- Main housing of a hand pump on a reagent bottle. It carries the valve block and turns freely on the base. Heights z are from its underside.
- Base: 36 mm journal, bearing face at z 0. A 40.2 mm nut holds the housing down, from z 2.8 to 10.8.
- Valve block: 45 mm across, lowered in from above, underside at z 12.5. Its air port faces −X at z 17.5.
- Side valve, on +X: 14.6 mm stub at z 24.25, with a 2.4 mm groove on each side, floors 2.5 mm from its axis. Its collar is threaded 19 × 1.5, from x 30.3 to 36.2.
- Snout: separate front half, z 36.5 to 97.5, joined for good.
- Ring clamping the barrel: thread 51.6 × 1.5, mouth at z 101.5.
- Loads: 60 N up, 100 N down.
- Acid fumes, splashes, steam at 121 °C.
- 5,000 a year.

The housing has to be a bearing, a seat for the valve block and an anchor for three neighbours. No liquid runs in it, so it is injection-moulded PP, which stands the steam.

- **Floor:** 2.5 mm thick in a 2.8 mm gap, so it turns with 0.3 mm of play. The nut overlaps the 36.3 mm hole by 1.95 mm all round, and 60 N on 234 mm² is 0.26 MPa.
- **Ribs:** twelve, 10 mm high, lift the block clear of the nut and stand 0.3 mm outside it. Each bears on about 4.5 mm², so 100 N gives 1.9 MPa.
- **Bore:** 45 mm at the floor and 46.8 mm at the top. This 0.5° draft frees the long core. Walls are about 4 mm.
- **Side boss:** two keys in its bore stop the stub from turning while the collar is tightened.
- **Front opening:** a 1.5 mm step down each side locates the snout for welding.
- **Vent:** a 3 mm hole opposite the boss lets air reach the block's port.

CAD program (CadQuery, mm):

```python
"""Body."""

from math import radians, sqrt, tan
import cadquery as cq

DRAFT = 0.5
LEAN = tan(radians(DRAFT))
PLAY = 0.3
BODY_Z, BODY_TOP = 209.5, 310.5
SIDE_Z = 237.5
MANIFOLD_Z = 222
JOURNAL_D = 36
SWIVEL_NUT_D = 40.2
BODY_D, BODY_TOP_D, BODY_BORE, BODY_FLOOR, BODY_THREAD, BODY_NECK = 53, 54.5, 45, 2.5, 51.6, 4.5
BOSS_D = 22.5
BOSS_L = 29.8
BOSS_THREAD = 19
BOSS_END = 35.5
SNOUT_Z = 246
SNOUT_TOP = 307
VENT_D = 3
VENT_Z = 227
STUB_D = 14.6
STUB_FLOOR = 16
KEY_W = 2.4
KEY_Y = 2.5
SOURCE_DROP = 7.5
BOSS_Z = SIDE_Z - SOURCE_DROP / 2


def turned(*corners):
    """A solid turned about the z axis from corners (radius, z)."""
    return cq.Workplane("YZ").polyline(corners).close().revolve(360, (0, 0, 0), (0, 1, 0))


def snout_window():
    """The part of the body's wall that is moulded with the snout, with a step to locate it."""
    low, high = SNOUT_Z - BODY_Z, SNOUT_TOP - BODY_Z
    steps = cq.Workplane("XY").pushPoints([(side * (BODY_D / 2 + 1), 0) for side in (1, -1)]).box(4, 3, BODY_TOP)
    return (  # the seam lets the snout be cored
        cq.Workplane("YZ")
        .polyline([(0, low), (0, high), (-60, high + 0.7), (-60, low - 0.7)])
        .close()
        .extrude(BODY_D, both=True)
        .cut(steps)
    )


def body_bore():
    top = BODY_FLOOR + 110
    return turned((0, BODY_FLOOR), (BODY_BORE / 2, BODY_FLOOR), (BODY_BORE / 2 + 110 * LEAN, top), (0, top))


def stub_outline(x, z, grow):
    """The outline of the stub's bore at x, with its two keys, grown by the draft."""
    r = STUB_D / 2 + 0.05 + grow
    key = KEY_W / 2 - grow
    tip = STUB_D / 2 - (STUB_D - 2 * KEY_Y - 2) / 2 + grow
    root = sqrt(r**2 - key**2)
    return (
        cq.Workplane("YZ", origin=(x, 0, z))
        .moveTo(-root, key)
        .threePointArc((0, r), (root, key))
        .lineTo(tip, key)
        .lineTo(tip, -key)
        .lineTo(root, -key)
        .threePointArc((0, -r), (-root, -key))
        .lineTo(-tip, -key)
        .lineTo(-tip, key)
        .close()
        .val()
    )


h, boss = BODY_TOP - BODY_Z, BOSS_Z - BODY_Z
side = cq.Workplane("YZ", origin=(0, 0, boss))

body = (
    turned(
        (0, 0),
        (BODY_D / 2, 0),
        (BODY_TOP_D / 2, h),
        (BODY_THREAD / 2, h),
        (BODY_THREAD / 2, h + BODY_NECK),
        (0, h + BODY_NECK),
    )
    .union(side.circle(BOSS_D / 2).extrude(BOSS_L))
    .union(side.circle(BOSS_THREAD / 2).extrude(BOSS_END))
    .cut(body_bore())
    .cut(snout_window())
    .cut(cq.Workplane("XY").circle((JOURNAL_D + PLAY) / 2).extrude(BODY_FLOOR))
)

# ribs that carry the manifold
ribs = (
    cq.Workplane("XY", origin=(0, 0, BODY_FLOOR))
    .polarArray(SWIVEL_NUT_D / 2 + PLAY + 2, 15, 360, 12)
    .rect(4, 2.8)
    .extrude(MANIFOLD_Z - BODY_Z - BODY_FLOOR, taper=DRAFT)
)
body = body.union(ribs)

# bore for the selector's stub, with two keys
stub_bore = cq.Solid.makeLoft(
    [stub_outline(STUB_FLOOR, boss, 0), stub_outline(STUB_FLOOR + BOSS_END, boss, BOSS_END * LEAN)]
)
body = body.cut(cq.Workplane(obj=stub_bore))

# vent
vent = cq.Workplane("YZ", origin=(0, 0, VENT_Z - BODY_Z)).circle(VENT_D / 2).extrude(-BODY_D)

result = body.cut(vent)
```
